A closing cap hangs by its tether under the spout arm of a hand pump, and this part carries the tether's pivot and must come off without tools for cleaning. It fixes from below to a horizontal round coupling, whose diameter steps down from 9.9 to 9.0 mm at a shoulder and continues for 6 mm; from that shoulder and the coupling's axis, the pivot belongs 0.3 mm back and 14 mm down, and the cap's eye there is 5 mm across, 3 mm wide, with a 2.6 mm hole, snaps on from below and swings through 90°. The part must not turn round the coupling, for which it can use the arm's hollow underside, whose lower edge runs 19.5 mm below the axis up to 5.8 mm behind the shoulder, where the side walls stand about 22.6 mm apart; from there forward the edge rises and the walls close in, to about 20.7 mm at the axis's height 1 mm ahead of the shoulder. It carries the cap's few grams and the push that snaps the eye on, meets reagent drops and 121 °C, and is made 8,000 times a year.

PP can flex as a clip and bears the autoclave. The mould opens along the coupling's axis, so the clip's eye, mouth and slits all lie in the pull.

The clip is a 2 mm plate standing just ahead of the shoulder. Its eye is 9.1 mm and opens upwards through a 7.8 mm throat, so each prong yields 0.6 mm as the 9.0 mm coupling snaps in. A slit below the eye and a 1.2 mm slit on each side free the prongs. Pushing the cap's eye on from below presses the clip home, not off.

A round seat can't stop rotation, so the plate bends back into a tail that lies inside the arm. At 22.4 mm wide it has about 0.1 mm a side where the walls are 22.6 mm apart.

The pivot is a 2.4 mm pin across a 3.4 mm window, between two cheeks 1.6 mm thick. Tongues from both mould halves meet at the pin and form the window.

CAD program (CadQuery, mm):

```python
"""Cap holder. X runs forward along the coupling and Z up; the coupling's shoulder is at x = 80.8, its axis at y = 0, z = 28."""

import cadquery as cq

PORT_Z = 28
ARM_LOW = 8.5
HOOK_BARB = 0.6
NOTCH_X = 75
CLIP_X = 81
CLIP_D = 9
PIVOT_X, PIVOT_Z, PIVOT_D, EYE_R, EYE_W = 80.5, 14, 2.4, 2.5, 3


def both_sides(points):
    return [*points, *[(-u, v) for u, v in reversed(points)]]


def keyhole(x, d, slit, depth, z=PORT_Z):
    """A clip's eye round the coupling, with a mouth that opens up and a slit behind it."""
    mouth = d / 2 - HOOK_BARB
    plane = cq.Workplane("YZ", origin=(x, 0, z))
    eye = plane.circle(d / 2 + 0.05).extrude(depth)
    opening = (
        plane.polyline(both_sides([(1.8, -slit), (2, 0), (mouth, 0), (mouth, 2.6), (mouth + 1, 5), (mouth + 1, 7)]))
        .close()
        .extrude(depth)
    )
    return eye.union(opening)


CLIP_LOW, CLIP_KNEE, CLIP_TAIL = ARM_LOW + 0.2, 21, 62

top = PORT_Z + 5
holder = (
    cq.Workplane("XZ", origin=(0, 13, 0))
    .polyline([
        (CLIP_TAIL, CLIP_LOW + 0.2), (NOTCH_X, CLIP_LOW), (CLIP_X + 2, CLIP_KNEE), (CLIP_X + 2, top), (CLIP_X, top),
        (CLIP_X, CLIP_KNEE + 0.6), (NOTCH_X - 1, CLIP_LOW + 2), (CLIP_TAIL, CLIP_LOW + 1.8),
    ])
    .close()
    .extrude(26)
)
plan = [(CLIP_TAIL - 1, 11), (NOTCH_X, 11.2), (CLIP_X + 3, 9.9)]
holder = holder.intersect(
    cq.Workplane("XY").polyline([*[(x, -y) for x, y in plan], *reversed(plan)]).close().extrude(top)
)
holder = holder.cut(keyhole(NOTCH_X, CLIP_D, 7, 10))

# slits that let the clip spring
slits = (
    cq.Workplane("XY", origin=(CLIP_X, 0, PORT_Z - 7))
    .pushPoints([(0, side * (CLIP_D / 2 + 3)) for side in (1, -1)])
    .rect(8, 1.2)
    .extrude(15)
)
holder = holder.cut(slits)

low, high, end = PIVOT_Z - EYE_R, PIVOT_Z + EYE_R, PIVOT_X + EYE_R
lug = (
    cq.Workplane("XZ", origin=(0, EYE_W / 2 + 1.8, 0))
    .polyline([(NOTCH_X + 1, low), (end, low + 0.1), (end, high - 0.1), (PIVOT_X - 1.2, high)])
    .close()
    .extrude(EYE_W + 3.6)
    .edges("|Y and >X")
    .fillet(2.2)
)

# two cheeks carry the tether's pivot across a window
window = cq.Workplane("XY", origin=(PIVOT_X, 0, PIVOT_Z)).box(14, EYE_W + 0.4, 2 * EYE_R + 0.6)
pivot = (
    cq.Workplane("XZ", origin=(PIVOT_X, (EYE_W + 1) / 2, PIVOT_Z))
    .circle(PIVOT_D / 2)
    .extrude(EYE_W + 1)
)
holder = holder.union(lug).cut(window).union(pivot)

result = holder
```
